- Turns a robot arm through 90°, from the elbow joint to the forearm tube, and leads four thin wires through. Datum: the point where elbow axis z and forearm axis x cross.
- Elbow joint: a flange 116 mm across at z = 52.15 mm, with a pilot 91.96 mm across and 6 mm long. Ten M4 screws on a 102 mm circle, every 30° except toward +x and -x, enter 7.7 mm. A 3 mm guide pin belongs at -x; an M3 screw enters the pilot from +x, 3.5 mm below the face.
- Forearm tube: 75 mm outside, ending at x = 64 mm. Its bore is 70.8 mm for 19 mm, then 70.5 mm to a depth of 26 mm. It is bonded, with a 3 mm cross pin at -z, 12 mm from its end.
- Worst load: 256 Nm of bending.
- Every gram loads the shoulder.
- Coolant splashes.
- 1,500 a year.

A light, stiff corner that carries wires is best as a hollow shell. The round section shrinks from 116 to 78 mm through the turn, with a wall of about 4 mm.

That hollow is wider than the openings at both ends, so no steel core could be drawn out. A sand core in a permanent mould solves this, and 1,500 a year supports the mould. A356 suits gravity casting. Both ends are then milled, and the outside is painted.

At the elbow the wall thickens into a ring 14 mm deep, which holds the ten M4 threads and the 92 mm pilot bore. At the other end a 25 mm spigot enters the tube. It fits closely on a land at its root and again at its tip; between them 0.17 mm is left for epoxy.

The spigot, 70.5 mm outside and 62 mm inside, sees 256 Nm / 13,750 mm³ = 19 MPa, and about three times that beside the pin hole.

The model, in FreeCAD:

```python
"""Elbow bend."""

import math

import FreeCAD as App
import Part
from FreeCAD import Vector

SHOULDER_SIDE = 135.85  # upper arm beside axis 1
WRIST_SIDE = 109.15  # axis 5 beside axis 1
WRIST_STEP = 94.65  # from one wrist joint's centre to the next
ELBOW_STEP = SHOULDER_SIDE + WRIST_STEP - WRIST_SIDE
LEAD_IN = 0.5
SLIP = 0.02  # off the radius of a spigot or a running pin
TUBE_SKIM, TUBE_BOND, TUBE_LAND = 0.25, 0.15, 5  # an arm tube's end: bored true by this, its epoxy gap, and the two lands that centre it
DOWEL_FIT = 0.02  # off the diameter of a reamed dowel hole
DRILL_POINT = 140
PITCH = {2: 0.4, 3: 0.5, 4: 0.7, 5: 0.8, 6: 1, 8: 1.25}
PORT_SCREW_BACK = 3.5
PORT_SCREW_SUNK = 0.4
PORT_SEAT = 6
PORT_HOLE = 3.2
PILOT_HIGH = 6
GUIDE_PIN = 3
GUIDE_PIN_IN = 4

LARGE_R = 58
LARGE_OUT = SHOULDER_SIDE - 66.65
LARGE_M = 4
LARGE_BOSSES = 12
LARGE_SCREW_R = 51
LARGE_SCREW_LONG = 12
LARGE_PILOT_R = 46
LARGE_SCREWS = [360 * k / LARGE_BOSSES for k in range(LARGE_BOSSES) if k % (LARGE_BOSSES // 2)]  # port screw at 0, guide pin at 180
LARGE_SOCKET_THREAD = LARGE_SCREW_LONG - 2

TUBE_PIN_HOLE = 8
FORE_PIN = 3
BEND_HIGH = ELBOW_STEP - LARGE_OUT
BEND_REACH, BEND_END_R, BEND_STRAIGHT = 64, 39, 8
BEND_WALL, BEND_SPIGOT, BEND_RING = 4, 25, 14
FORE_R = 37.5
FORE_WALL = 2.5
FORE_PIN_AT = 12


def polar(r, degrees, *z):
    return (r * math.cos(math.radians(degrees)), r * math.sin(math.radians(degrees)), *z)


def broken(points):
    """A profile's corners (r, z); a third number is a chamfer there."""
    out = []
    for before, here, after in zip(points[-1:] + points[:-1], points, points[1:] + points[:1]):
        if len(here) == 2:
            out.append(here)
            continue
        for other in (before, after):
            share = here[2] / math.dist(here[:2], other[:2])
            out.append((here[0] + (other[0] - here[0]) * share, here[1] + (other[1] - here[1]) * share))
    return out


def section(points):
    """Half a turned section, to be revolved about z."""
    corners = [Vector(r, 0, z) for r, z in broken(points)]
    return Part.Face(Part.makePolygon(corners + corners[:1]))


def turned(points):
    return section(points).revolve(Vector(0, 0, 0), Vector(0, 0, 1), 360)


def band(inner, outer, low, high):
    return [(inner, low), (outer, low), (outer, high), (inner, high)]


def drill_point(d, angle=DRILL_POINT):
    return d / 2 / math.tan(math.radians(angle / 2))


def drilled(d, depth, angle=DRILL_POINT):
    return turned([(0, 0), (d / 2, 0), (d / 2, -depth), (0, -depth - drill_point(d, angle))])


def reamed(d, depth, under=1, angle=DRILL_POINT):
    """A blind reamed hole, drilled so much deeper."""
    core, floor = round(d - 0.2, 1), depth + under
    return turned([(0, 0), (d / 2, 0), (d / 2, -depth), (core / 2, -depth), (core / 2, -floor), (0, -floor - drill_point(core, angle))])


def tapped(m, depth, under=3):
    """A blind thread, drilled so many pitches deeper."""
    core, floor = m - PITCH[m], depth + under * PITCH[m]
    return turned([(0, 0), (m / 2, 0), (m / 2, -depth), (core / 2, -depth), (core / 2, -floor), (0, -floor - drill_point(core))])


def radial(r, z):
    """A frame on a cylinder's side at +x, whose z points outward."""
    return App.Placement(Vector(r, 0, z), App.Rotation(Vector(0, 1, 0), 90))


def pilot_bore():
    return turned([
        (0, 0), (LARGE_PILOT_R + LEAD_IN, 0), (LARGE_PILOT_R, -LEAD_IN),
        (LARGE_PILOT_R, -PILOT_HIGH - 0.5), (0, -PILOT_HIGH - 0.5),
    ])


def socket_holes():
    """The face that a flange is screwed to: threads, guide pin hole and the port screw's hole, below z = 0."""
    port = turned(band(0, PORT_SEAT / 2, 0, 6)).fuse(drilled(PORT_HOLE, LARGE_R - LARGE_PILOT_R))
    port_seat = radial(LARGE_R - PORT_SCREW_SUNK, -PORT_SCREW_BACK)
    thread = tapped(LARGE_M, LARGE_SOCKET_THREAD)
    threads = [thread.translated(Vector(*polar(LARGE_SCREW_R, a, 0))) for a in LARGE_SCREWS]
    guide = reamed(GUIDE_PIN - DOWEL_FIT, GUIDE_PIN_IN + 0.5).translated(Vector(-LARGE_SCREW_R, 0, 0))
    return [*threads, guide, port.transformed(port_seat.toMatrix())]


def tube_spigot(r, wall, root, long, slope=1):
    """The side of a spigot for a bonded arm tube, from root to tip."""
    tip = r - wall + TUBE_SKIM - SLIP
    return [(tip + TUBE_BOND, root), (tip + TUBE_BOND, root + TUBE_LAND), (tip, root + TUBE_LAND + slope), (tip, root + long, 0.8)]


def bend_slices(wall=0):
    """Round sections that fan from the elbow's face to the forearm, and shrink on the way."""
    x, z = BEND_REACH - 2, BEND_HIGH - BEND_STRAIGHT
    slices = []
    for degrees in range(0, 91, 10):
        c, n = polar(1, degrees)
        inner = Vector(x - (x - LARGE_R) * c, 0, z - (z - BEND_END_R) * n)
        outer = Vector(x - (x + LARGE_R) * c, 0, z - (z + BEND_END_R) * n)
        across = inner - outer
        r = across.Length / 2 - wall
        across.normalize()
        centre = (inner + outer) * 0.5
        points = []
        for angle in range(0, 361, 60):
            u, v = polar(r, angle)
            points.append(centre + across * u + Vector(0, v, 0))
        slices.append(Part.Wire([Part.Arc(*points[k:k + 3]).toShape() for k in (0, 2, 4)]))
    return slices


def bend_loft(wall=0):
    return Part.makeLoft(bend_slices(wall), True, False, False, 8)


BEND_SPOUT = App.Placement(Vector(BEND_REACH, 0, 0), App.Rotation(Vector(1, 0, 1), 180))
BEND_SEAT = tube_spigot(FORE_R, FORE_WALL, 0, BEND_SPIGOT, 0)
BEND_PIN = Vector(BEND_REACH + FORE_PIN_AT, 0, -FORE_R)  # where a spring pin clocks a tube on its spigot, backs the epoxy, and joins the two metals
BEND_BORE = FORE_R - FORE_WALL - BEND_WALL


def on_spout(points):
    return turned(points).transformed(BEND_SPOUT.toMatrix())


def bend_skin():
    """The bend's outside."""
    face = turned(band(0, LARGE_R, BEND_HIGH - BEND_STRAIGHT, BEND_HIGH))
    spout = on_spout([(0, -2), (BEND_END_R, -2), (BEND_END_R, 0), *BEND_SEAT, (0, BEND_SPIGOT)])
    return bend_loft().fuse(face).fuse(spout).removeSplitter()


def bend_room(beyond=1):
    """The cored hollow, which leaves a ring for the screws and stands out beyond both ends."""
    ring = BEND_HIGH - BEND_RING
    room = bend_loft(BEND_WALL)
    room = room.cut(turned([(LARGE_PILOT_R - 2, BEND_HIGH), (LARGE_PILOT_R - 2, ring + 2), (LARGE_R + 8, ring - 5), (LARGE_R + 8, BEND_HIGH)]))
    room = room.fuse(turned(band(0, LARGE_PILOT_R - 1.5, ring - 2, BEND_HIGH + beyond)))
    room = room.cut(on_spout([(BEND_BORE - 1, 0), (BEND_BORE - 1, -4), (BEND_END_R + 6, -16), (BEND_END_R + 6, 0)]))
    room = room.fuse(on_spout(band(0, BEND_BORE, -8, BEND_SPIGOT + beyond)))
    return room.removeSplitter()


BEND_SOCKET = Vector(0, 0, BEND_HIGH)

bend = bend_skin().cut(bend_room())
bend = bend.cut(pilot_bore().translated(BEND_SOCKET))
for hole in socket_holes():
    bend = bend.cut(hole.translated(BEND_SOCKET))
bend = bend.cut(Part.makeCylinder(FORE_PIN / 2, TUBE_PIN_HOLE, BEND_PIN))

result = bend
Part.show(result)
```
